A toy rover's driven axle needs its gear, 50,000 a year. It meshes with a 10-tooth pinion, module 0.5, 20°, shifted by +0.3 module, 6.3 mm over the tips and 3.6 mm at the roots. The ratio is 5.5 to 1 and the centres are 16.35 mm apart. Wood sets that distance, so it may be 0.2 mm off either way.

Across the axle, measure from the middle of the gear's face, outboard positive. The pinion spans -3.85 to +1.65 mm. The deck's slot, 4 mm wide and 29 mm long, is centred on the same plane, 6 mm above the axle. A wooden side piece begins at +5.5. The axle floats 0.4 mm each way. The floor is 18.5 mm below; keep 3 mm clear.

The axle is plain wire, 1.974 to 2 mm across. The gear goes on by hand with 70 N at most. Torque is 2.3 mN·m running, 6.5 stalled in full sun and 15 if a child turns the wheel. It runs dry, up to 50 °C.

Dry running and a push fit on wire both suit acetal, which is slippery and springy. Moulding gives teeth, hub and bore in one shot.

The ratio asks for 55 teeth. They measure 28.4 mm over the tips and leave 4.3 mm to the floor. Because the centres may wander, the tips are 0.1 mm longer than standard to keep contact when they open, and the teeth are thinned by 0.16 mm so that they don't bind when they close.

The disc is 2 mm thick. That keeps it inside the pinion's length and 0.6 mm clear of the slot's sides at full float. Even 15 mN·m puts only 1.1 N on a tooth.

The 5 mm hub stands 2 mm out inboard and 0.6 mm outboard. A 2.05 mm guide runs in from the short side and keeps the disc square; the 1.92 mm grip, 1 mm long, is in the long side. It needs an estimated 50 N to push on. New, it should hold 20 mN·m; relaxed and hot, about 6.6, so a hand-turned wheel may then slip on it.

The part in build123d (millimetres):

```python
"""Gear. The toothed disc stands on z = 0; the long side of the hub is below it."""

import math
from build123d import *

GUIDE_BORE, PRESS_BORE, BORE_CHAMFER = 2.05, 1.92, 0.3
GEAR_GRIP = 1  # 50 N under two thumbs for the gear, 40 N for the pinion
MODULE, PRESSURE_ANGLE = 0.5, 20
GEAR_TEETH = 55
SHIFT = 0.3  # plus on the pinion, minus on the gear
PINION_ADDENDUM, GEAR_ADDENDUM, TIP_CLEARANCE = 1, 1.2, 0.5  # in modules
TOOTH_ROOT_R = 0.3 * MODULE
GEAR_THINNING = 0.16  # backlash, taken off the gear's teeth
GEAR_W = 2
GEAR_HUB_D, GEAR_HUB_IN, GEAR_HUB_OUT = 5, 2, 0.6
HUB_ROOT_R = 0.4
ON_FLOOR = (Align.CENTER, Align.CENTER, Align.MIN)


def tan(degrees):
    return math.tan(math.radians(degrees))


def polar(radius, degrees):
    return radius * math.cos(math.radians(degrees)), radius * math.sin(math.radians(degrees))


def circles(part, d):
    return part.edges().filter_by(GeomType.CIRCLE).filter_by(lambda e: math.isclose(e.radius, d / 2))


def hub_bore(length, grip):
    """A through bore from z = 0: lead-in, guide, and the grip just short of the chamfer at its far end."""
    guide_r, grip_r, grip_end = GUIDE_BORE / 2, PRESS_BORE / 2, length - BORE_CHAMFER
    with BuildPart() as bore:
        with BuildSketch(Plane.XZ):
            Polygon((0, 0), (guide_r + BORE_CHAMFER, 0), (guide_r, BORE_CHAMFER), (guide_r, grip_end - grip - BORE_CHAMFER), (grip_r, grip_end - grip),
                    (grip_r, grip_end), (grip_r + BORE_CHAMFER, length), (0, length), align=None)
        revolve(axis=Axis.Z)
    return bore.part


def spur_outline(teeth, shift, addendum, mate_addendum, thinning=0, undercut=0):
    """Involute teeth, the first one along +x."""
    pitch_r = MODULE * teeth / 2
    base_r = pitch_r * math.cos(math.radians(PRESSURE_ANGLE))
    root_r, tip_r = pitch_r + MODULE * (shift - mate_addendum - TIP_CLEARANCE), pitch_r + MODULE * (shift + addendum)

    def involute(r):
        angle = math.acos(min(base_r / r, 1))
        return math.degrees(math.tan(angle) - angle)

    def half_tooth(r):
        return math.degrees((math.pi / 2 + 2 * shift * tan(PRESSURE_ANGLE) - thinning / MODULE) / teeth) + involute(pitch_r) - involute(r)

    start_r = max(base_r, root_r + 2 * TOOTH_ROOT_R)
    half_root = half_tooth(root_r) - math.degrees(undercut / root_r)
    radii = [start_r + (tip_r - start_r) * k / 4 for k in range(5)]
    with BuildSketch() as outline:
        with BuildLine():
            for k in range(teeth):
                middle, step = 360 * k / teeth, 360 / teeth
                for side in (-1, 1):
                    Spline(*[polar(r, middle + side * half_tooth(r)) for r in radii])
                    Line(polar(root_r, middle + side * half_root), polar(start_r, middle + side * half_tooth(start_r)))
                CenterArc((0, 0), tip_r, middle - half_tooth(tip_r), 2 * half_tooth(tip_r))
                CenterArc((0, 0), root_r, middle + half_root, step - 2 * half_root)
        make_face()
        fillet(outline.vertices().filter_by(lambda v: math.isclose(math.hypot(v.X, v.Y), root_r, abs_tol=1e-4)), TOOTH_ROOT_R)
    return outline.sketch


hub_l = GEAR_HUB_IN + GEAR_W + GEAR_HUB_OUT
with BuildPart() as gear:
    extrude(spur_outline(GEAR_TEETH, -SHIFT, GEAR_ADDENDUM, PINION_ADDENDUM, thinning=GEAR_THINNING), GEAR_W, dir=(0, 0, 1))
    with Locations((0, 0, -GEAR_HUB_IN)):
        Cylinder(GEAR_HUB_D / 2, hub_l, align=ON_FLOOR)
    fillet(circles(gear, GEAR_HUB_D).sort_by(Axis.Z)[1:3], HUB_ROOT_R)
    with Locations(Pos(0, 0, GEAR_W + GEAR_HUB_OUT) * Rot(180, 0, 0)):
        add(hub_bore(hub_l, GEAR_GRIP), mode=Mode.SUBTRACT)

result = gear.part
```
